At the front of a robot's elbow, this part must clamp a bearing pair and keep the grease in. Measure from the housing's front face, which is 168 mm across.

The outer bearing ring lies 8 mm below that face, in a 125.01 mm bore; it reaches from 112 to 125 mm diameter, and the inner ring turns. The face has eight M5 threads on a 150 mm circle, the first at 22.5°. A 110 mm shaft passes through the middle and runs in a bought lip seal, 110 × 125 × 6 mm, which your part holds. A turning flange begins 11 mm in front of the face.

The outer rings must stay clamped whatever the depth tolerance, against 1.1 kN of axial pull. Outside there is cardboard dust. Build rate: 300 a year.

The clamp must land on the bearing and never on the housing. The spigot is therefore 8.5 mm long for an 8 mm recess, and the flange stands off by 0.5 mm. That gap can't seal, so an O-ring of 1.5 mm cord sits in a groove round the spigot, squeezed by about 23%.

Behind the seal the bore is 117 mm: the ring presses only on the outer race and clears the turning one. The lip seal sits in a 125 mm recess, 6 mm deep, at the front.

The flange matches the housing's 168 mm and is 9.5 mm thick. It ends 10 mm in front of the face, 1 mm short of the turning flange, so the eight screw heads are sunk 6 mm. They share 1.1 kN, about 140 N each. Tighten them to only 1 N m, with thread locker: that clamps with about 1 kN each, 8 kN in all, and the flange's rim sinks by 0.1 mm. The usual 5.5 N m for M5 would tilt the rim down by about 0.5 mm, onto the housing.

It is turned from 6061, drilled and anodised.

The part in CadQuery (millimetres):

```python
"""J4 seal ring. z = 0 is the spigot's end, on the outer bearing ring; the housing's front face is at z = 8, and z points forward."""

import cadquery as cq

LEAD_IN = 0.5
EASY = 0.12  # off the spigot of a bolted flange
CLEARANCE = {5: 5.5}
COUNTERBORE = {5: 9.5}

J4_RING = 168
SEALS = {"J4 front seal": (110, 125, 6)}
J4_NIP = 0.5
CAP_GROOVE = 1.15

face = 8
size = 5
grip = 4
thickness = 10
length = 18

spigot = (125 - EASY) / 2
groove = 125 / 2 - CAP_GROOVE
flange = J4_RING / 2
flange_start = face + J4_NIP
bore = 117 / 2
seat = SEALS["J4 front seal"][1] / 2

outside = [
    (spigot - LEAD_IN, 0),
    (spigot, LEAD_IN),
    (spigot, 3),
    (groove, 3),
    (groove, 5),
    (spigot, 5),
    (spigot, flange_start),
    (flange - LEAD_IN, flange_start),
    (flange, flange_start + LEAD_IN),
    (flange, length - LEAD_IN),
    (flange - LEAD_IN, length),
]
inside = [
    (bore + LEAD_IN, 0),
    (bore, LEAD_IN),
    (bore, 12 - LEAD_IN),
    (bore + LEAD_IN, 12),
    (seat, 12),
    (seat, length - LEAD_IN),
    (seat + LEAD_IN, length),
]

ring = (
    cq.Workplane("XZ")
    .polyline(outside + inside[::-1])
    .close()
    .revolve(360, (0, 0), (0, 1))
)

result = (
    ring.faces(">Z")
    .workplane(origin=(0, 0, length))
    .polarArray(150 / 2, 22.5, 360, 8)
    .cboreHole(CLEARANCE[size], COUNTERBORE[size], thickness - grip)
)
```
